- Ties together the open front of a driverless pallet truck's steel body, and holds its front panel and bumper. 300 a year.
- Datum: the inner face of the front walls, y from the truck's centre, z from the floor.
- Front walls: z 35 to 250, reaching inward to y ±163. Scanner slots cut through them begin at y ±247. A 3 mm sheet wall lines each slot's inner side, from y ±244 to ±247, and runs up to the datum.
- A removable panel closes the gap between the walls, with M6 screws at y ±149, z 87 and 199. Live terminals and a cable come through it within y ±110, z 52 to 220. With the panel off, a hand must reach the brake release behind.
- Bumper: M8 screws at y ±228, z 92. The truck can push it against an obstacle with 1.9 kN.
- A horizontal bulkhead, z 224.6 to 250, butts against the back.
- A thin plastic hood starts at z 250.6, its inner face 1.8 mm ahead of the datum. It needs backing against knocks.

The frame has to join two walls and a bulkhead, and give six screws a thread. One flat plate does both: 9.5 mm S235, laser cut, tapped in a jig and welded in. At that thickness the M8 bumper screws get more than one diameter of thread, so no weld nuts are needed.

The plate is 488 mm wide and so ends 3 mm short of the scanner slots. It starts level with the walls at z 35 and runs up to z 262. The top 11.4 mm stands behind the hood's lower edge, which can give only 1.8 mm before it is supported.

A window 240 mm wide, from z 47 to 225, clears the terminals and the cable and lets a hand through. Its top edge lies where the bulkhead begins, so the bulkhead's front edge still has solid plate to be welded to. About 124 mm of plate remains on each side for the panel and bumper threads.

The part in CadQuery (millimetres):

```python
"""Front frame. x = 0 is its back face; its front face, x = 9.53, lies on the datum, against the walls."""

import cadquery as cq

T3 = 3.04
T10 = 9.53
SIDES = (-1, 1)  # right, left
SKIRT_Z = 35
SLOT_END = 247
PANEL_SCREWS = [(s * 149, z) for s in SIDES for z in (87, 199)]
FRAME_HALF = SLOT_END - T3
FRAME_TOP = 262
FRAME_WINDOW = (240, 186, 132)  # width, height, middle, before the lower edge is raised by 8
EAR_Y = 228
EAR_Z = 92

width, height, middle = FRAME_WINDOW

frame = (
    cq.Workplane("YZ")
    .moveTo(0, (SKIRT_Z + FRAME_TOP) / 2)
    .rect(2 * FRAME_HALF, FRAME_TOP - SKIRT_Z)
    .extrude(T10)
    .edges("|X and >Z")
    .fillet(8)
)

window = (
    cq.Workplane("YZ")
    .center(0, middle + 4)
    .rect(width, height - 8)
    .extrude(T10)
    .edges("|X")
    .fillet(10)
)

screw_holes = cq.Workplane("YZ").pushPoints(PANEL_SCREWS).circle(3).extrude(T10)  # M6
ear_holes = cq.Workplane("YZ").pushPoints([(s * EAR_Y, EAR_Z) for s in SIDES]).circle(4).extrude(T10)  # M8

result = frame.cut(window).cut(screw_holes).cut(ear_holes)
```
